If a winding fails, this piece keeps the motor's housing safe: it joins the housing's bare metal to the earth socket of the cable's plug. It must still conduct after years of vibration at 105 °C.

Put the origin on the earth screw's axis, on top of the toothed washer that the piece rests on; z is up, y across. The M2.5 screw's head is 4.7 mm wide and 1.4 high, and the connector's plastic begins at z 2.3 above it. The piece lies in a slot 5.8 mm wide that runs toward -y and has a round end behind the screw.

The plug accepts a blade 1.5 x 0.61 mm standing upright at y -4.1, broad side facing y. It passes a hole of 1.8 x 0.91 mm in the connector's floor, z 2.9 to 4.9. The phase blades end at z 8.8, and earth has to touch before them. Build rate: 100,000 a year.

Every joint in an earth path can work loose, so eye and blade are one piece: 0.61 mm brass C260, stamped and bent once. Gold plating keeps both contact faces clean.

The eye is 5.6 mm wide with a 2.7 mm hole for the M2.5 screw. It is round behind the screw and square toward the blade, so the 5.8 mm slot stops it after about 5° as the screw is tightened. That alone doesn't keep the blade in line with its hole in the floor: with 0.1 mm of play on each side of the eye, the blade can move 0.24 mm sideways, and the hole leaves it 0.15 mm. A fork on the assembly fixture must therefore hold the blade within 0.1 mm of its place until the screw is tight.

Thickness counts here: 0.61 mm of eye and 1.4 mm of head leave 0.3 mm under the plastic.

Past the eye the strip narrows to 1.5 mm and bends up with an inside radius of 0.6 mm, about its thickness, so that the brass doesn't crack. The blade ends at z 9.4, 0.6 mm above the phases, and therefore meets the plug first. Its top corners are cut by 0.35 mm to lead it in.

The part in build123d (millimetres):

```python
"""Earth contact. An eye on the housing's bare metal, square toward -y so that its slot clocks it, and a blade that rises through the connector's floor."""

from build123d import *

PAD_Y = 29
GASKET_FITTED = 0.8
SHROUD_Y = 2.2                              # the shroud stands off centre, beside the earth screw
BLADE_W, BLADE_T, BLADE_POINT = 1.5, 0.61, 0.35
BLADE_PITCH = 4
BLADE_TOP = 7.5
EARTH_LEAD = 0.6
*PHASE_Y, EARTH_BLADE_Y = [SHROUD_Y + BLADE_PITCH * (k - 1.5) for k in range(4)]        # U, V, W, earth
EARTH_X = 12.3
EARTH_W = 5.8
EARTH_Y = 28.1
EARTH_HOLE_D = 2.7
EARTH_TAB = 2.5
EARTH_BEND_R = 0.6
LOCK_WASHER = dict(bore=2.7, outside=5.5, thick=0.4, teeth=9)           # DIN 6798 A
EYE_W, EYE_Y = EARTH_W - 0.2, EARTH_Y + LOCK_WASHER["thick"]
EARTH_BEND_Y = EARTH_BLADE_Y - EARTH_X + BLADE_T / 2 + EARTH_BEND_R
EARTH_BLADE_H = PAD_Y + GASKET_FITTED + BLADE_TOP + EARTH_LEAD - EYE_Y

outer = EARTH_BEND_R + BLADE_T
with BuildPart() as contact:
    with BuildSketch():
        Circle(EYE_W / 2)
        Rectangle(EYE_W, EARTH_TAB, align=(Align.CENTER, Align.MAX))
        with Locations((0, -EARTH_TAB)):
            Rectangle(EYE_W, EYE_W, align=(Align.CENTER, Align.MAX), mode=Mode.SUBTRACT)
        Rectangle(BLADE_W, -EARTH_BEND_Y, align=(Align.CENTER, Align.MAX))
        Circle(EARTH_HOLE_D / 2, mode=Mode.SUBTRACT)
    extrude(amount=BLADE_T)
    with BuildSketch(Plane.YZ):
        with Locations((EARTH_BEND_Y, outer)):
            Circle(outer)
            Circle(EARTH_BEND_R, mode=Mode.SUBTRACT)
            Rectangle(outer, outer, align=Align.MAX, mode=Mode.INTERSECT)
            with Locations((-outer, 0)):
                Rectangle(BLADE_T, EARTH_BLADE_H - outer, align=Align.MIN)
    extrude(amount=BLADE_W / 2, both=True)
    chamfer(contact.edges().filter_by(Axis.Y).group_by(Axis.Z)[-1], BLADE_POINT)

result = contact.part
```
